The air from our spray jet leaves a round duct as a narrow column. We want it spread up and down, to cover a tree from trunk to crown, but hardly sideways. 8,000 a year.

The duct's front end is the datum. Air comes between a 95 mm pod and a 208 mm bore. Four bosses for 3.5 mm tapping screws lie 114 mm from the axis, at 40 degrees above and below the horizontal on each side. A slim motor runs forward on the axis, with a hose port reaching 40 mm out to one side, 33 mm ahead. Hose and cable, 8 mm each, arrive on that side along the duct, 113 mm from the axis. A spinning disc 88 mm across begins 170 mm ahead and must stay free.

The next jet is 380 mm away. Twigs brush past, and everything gets wet with pesticide. It should come off without touching the disc.

Widening the outlet alone would not turn the air, so two curved scoops stand in the stream, one in the upper and one in the lower quarter. Each starts 48 mm from the axis and bends out to 114 mm. The side quarters stay open, for straight air and for hose and cable.

The shell grows from a round 249 mm to 350 mm high but only 270 mm wide. It is 126 mm long and ends 44 mm short of the disc. The scoops leave 4 mm round the disc, so the hood slides off over it.

Polypropylene stands the chemicals and gives way to twigs; the wall is 2.5 mm. Three ribs tie each scoop's lip to the shell.

Shell and scoops come from one injection mould without slides. Plugs reach in behind the scoops and shut against the core, so the scoops' sides lean by 3.2 degrees. Four lugs, 4 mm thick, take the screws.

The part in CadQuery (millimetres):

```python
"""Hood. z runs forward along the duct's axis and y is up; the duct's front end lies at z = 45."""

import math
import cadquery as cq

DUCT_FRONT = 45
HOOD_SCREW_R = 114
HOOD_SCREW_ANGLE = 50
HOOD_WALL, LUG_T, SCOOP_RIBS, SHUT_OFF = 2.5, 4, (-40, 0, 40), 3.2
HOOD_ROWS = [(DUCT_FRONT, 124.5, 124.5, 118, 112, 2), (87, 126.5, 135, 119, 74, 13), (129, 130, 153, 124, 38, 25), (171, 135, 175, 131, 15, 35)]
SCOOP = [(48, 78), (82, 106), (114, 146)]  # back of a scoop: radius, z; its lip stands in so far that the plug behind it leans
SCOOP_BEND = 150


def polar(radius, degrees):
    return radius * math.cos(math.radians(degrees)), radius * math.sin(math.radians(degrees))


def beside(corners, gap):
    """The line that runs at a gap to the left of the given one."""
    points = [cq.Vector(*c) for c in corners]
    runs = [(q - p).normalized() for p, q in zip(points, points[1:])]
    out = []
    for here, before, after in zip(points, runs[:1] + runs, runs + runs[-1:]):
        point = here + cq.Vector(0, 0, 1).cross(before + after) * (gap / (1 + before.dot(after)))
        out.append((point.x, point.y))
    return out


HOOD_SCREWS = [polar(HOOD_SCREW_R, a + s * HOOD_SCREW_ANGLE) for a in (90, 270) for s in (-1, 1)]


def hood_section(row, inset):
    """Round sides, four straight slopes, and a flat top and bottom."""
    z, half_w, half_h, side_r, top_r, top_x = row
    side, top = cq.Vector(half_w - side_r, 0), cq.Vector(top_x, half_h - top_r)
    reach = top - side
    slope = math.degrees(math.atan2(reach.y, reach.x) - math.acos((side_r - top_r) / reach.Length))
    side_r, top_r = side_r - inset, top_r - inset * 1.06
    a, b, c = side + cq.Vector(*polar(side_r, slope)), top + cq.Vector(*polar(top_r, slope)), top + cq.Vector(0, top_r)
    middle = top + cq.Vector(*polar(top_r, (slope + 90) / 2))
    return (
        cq.Workplane("XY", origin=(0, 0, z))
        .moveTo(a.x, -a.y)
        .threePointArc((half_w - inset, 0), (a.x, a.y))
        .lineTo(b.x, b.y)
        .threePointArc((middle.x, middle.y), (c.x, c.y))
        .lineTo(-c.x, c.y)
        .threePointArc((-middle.x, middle.y), (-b.x, b.y))
        .lineTo(-a.x, a.y)
        .threePointArc((inset - half_w, 0), (-a.x, -a.y))
        .lineTo(-b.x, -b.y)
        .threePointArc((-middle.x, -middle.y), (-c.x, -c.y))
        .lineTo(c.x, -c.y)
        .threePointArc((middle.x, -middle.y), (b.x, -b.y))
        .close()
        .val()
    )


def hood_body(inset):
    return cq.Workplane(obj=cq.Solid.makeLoft([hood_section(row, inset) for row in HOOD_ROWS]))


SCOOP_LIP, SCOOP_ROOT = 164, 119.6

# ribs between the scoops and the wall
rib = (
    cq.Workplane("YZ", origin=(100, 0, 0))
    .polyline([(-2, DUCT_FRONT), (2, DUCT_FRONT), (0.8, SCOOP_LIP), (-0.8, SCOOP_LIP)])
    .close()
    .extrude(80)
)
ribs = cq.Workplane("XY")
for angle in [about + a for about in (90, 270) for a in SCOOP_RIBS]:
    ribs = ribs.union(rib.rotate((0, 0, 0), (0, 0, 1), angle))
ribs = ribs.cut(
    cq.Workplane("XZ")
    .polyline([(0, DUCT_FRONT), (SCOOP_ROOT, DUCT_FRONT), SCOOP[2], (SCOOP[2][0] - 1, SCOOP_LIP), (0, SCOOP_LIP)])
    .close()
    .revolve(360, (0, 0, 0), (0, 1, 0))
)

# lugs for the screws
lug_outline = (
    cq.Sketch()
    .polygon([(HOOD_SCREW_R - 6, -6), (130, -7), (130, 7), (HOOD_SCREW_R - 6, 6), (HOOD_SCREW_R - 6, -6)])
    .vertices("<X")
    .fillet(5)
)
lug = cq.Workplane("XY", origin=(0, 0, DUCT_FRONT)).placeSketch(lug_outline).extrude(LUG_T, taper=2)
for angle in [about + s * HOOD_SCREW_ANGLE for about in (90, 270) for s in (-1, 1)]:
    ribs = ribs.union(lug.rotate((0, 0, 0), (0, 0, 1), angle))
ribs = ribs.intersect(hood_body(HOOD_WALL / 2))

# a turned profile within the upper and the lower quarter; the sides lean, because the mould shuts there
front, tip = beside(SCOOP, HOOD_WALL), SCOOP[2][0]
scoop_profile = (
    cq.Sketch()
    .polygon([
        *SCOOP,
        (tip - 0.3, SCOOP_LIP),
        (tip - 2.1, SCOOP_LIP),
        (tip - 2.5, front[2][1] - 0.6),
        front[1],
        (SCOOP[0][0] + 0.2, SCOOP[0][1] + 3.3),
        SCOOP[0],
    ])
    .vertices(cq.selectors.NearestToPointSelector((*SCOOP[1], 0)))
    .fillet(SCOOP_BEND)
    .reset()
    .vertices(cq.selectors.NearestToPointSelector((*front[1], 0)))
    .fillet(SCOOP_BEND - HOOD_WALL)
    .reset()
)
quarter = (
    cq.Workplane("XY", origin=(0, 0, DUCT_FRONT))
    .polyline([(0, 0), (200, 200), (-200, 200)])
    .close()
    .extrude(SCOOP_LIP - DUCT_FRONT + 1, taper=SHUT_OFF)
)
scoop = cq.Workplane("XZ").placeSketch(scoop_profile).revolve(360, (0, 0, 0), (0, 1, 0)).intersect(quarter)

screw_holes = (
    cq.Workplane("XY", origin=(0, 0, DUCT_FRONT))
    .pushPoints(HOOD_SCREWS)
    .circle(3.9 / 2)
    .extrude(LUG_T)
)

hood = (
    hood_body(0)
    .cut(hood_body(HOOD_WALL))
    .union(ribs)
    .union(scoop)
    .union(scoop.rotate((0, 0, 0), (0, 0, 1), 180))
    .cut(screw_holes)
)

result = hood
```
